A wing panel slides onto a joiner tube. This pin stops it turning there, and lets a sprung lock catch it without tools.

Datum: the outboard face of the panel's root rib, inboard positive, on the pin's axis. The rib is 6 mm thick with a 10.1 mm hole, and the pin goes in from outboard. The fixed wing's bush has a bore of 10.2 mm from 8 to 31 mm, with a chamfered mouth and an open far end.

The lock is a steel pin of 3 mm diameter that enters the bore from above, centred at 24.2 mm. At rest its tip stands 3.1 mm from the axis. It can rise 3.5 mm, and a knob lifts it to free the panel.

Up to 200 N acts across the pin in flight. Fitting a panel should need no more than a light push by hand. We need 300 a year, and they are rigged outdoors.

The lock sets the shape. Its tip rests 3.1 mm from the axis, so the pin's nose is 5.2 mm across and slips under it. A cone of about 31° then lifts the tip as the panel slides on. Behind the cone and a 2 mm land lies a groove 6 mm across and 4 mm wide, into which the 3 mm lock pin drops with 0.5 mm of play each way. The groove runs all round, so the pin can be bonded in at any angle.

The body is 9.94 mm across, which slides in the 10.2 mm bush. Between rib and bush 200 N acts on a lever of about 5 mm, and 1,020 N mm over 96 mm³ is 11 MPa.

Strength would allow a softer alloy, but the steel tip rubs over the nose at every rigging, so I choose 7075-T6. The pin is turned from bar. A flange of 17 × 2 mm sets its depth and gives glue area on the rib.

The part in FreeCAD (millimetres):

```python
"""Drag pin. Keeps a panel from turning on the joiner; its cone lifts the lock's sprung pin, which then stands in its groove.
z = 0 is the outboard face of the root rib, and z points outboard, against the brief's count: the nose lies at z = -32.2."""

import FreeCAD as App
import Part
from FreeCAD import Vector

JOINT, TIP = 482, 1403                  # half spans to the panel joint and to the fin
RIB = 3
END_RIB = 6
DRAG_D = 10
LOCK_X = 464
DRAG_GROOVE = (6, 4)
PANEL_RIBS = [(JOINT + 0.2, END_RIB), (607, RIB), (850, RIB), (1050, RIB), (1220, RIB), (TIP - 11, RIB)]


def turned(outside, inside):
    """The section of a round piece from its outer and inner line (radius, z)."""
    points = [*outside, *inside[::-1], outside[0]]
    return Part.Face(Part.makePolygon([Vector(r, 0, z) for r, z in points]))


DRAG_FLANGE = sum(PANEL_RIBS[0])
DRAG_OUT = [(DRAG_GROOVE[0] / 2 - 0.4, LOCK_X - 8 - DRAG_FLANGE), (DRAG_D / 2 - 0.03, LOCK_X - 4 - DRAG_FLANGE), (DRAG_D / 2 - 0.03, 0), (8.5, 0), (8.5, 2)]
DRAG_IN = [(0, DRAG_OUT[0][1]), (0, 2)]

diameter, width = DRAG_GROOVE
pin = turned(DRAG_OUT, DRAG_IN).revolve(Vector(0, 0, 0), Vector(0, 0, 1), 360)
base = Vector(0, 0, LOCK_X - DRAG_FLANGE - width / 2)
groove = Part.makeCylinder(diameter / 2 + DRAG_D, width, base).cut(Part.makeCylinder(diameter / 2, width, base))
pin = pin.cut(groove)

result = pin
Part.show(result)
```
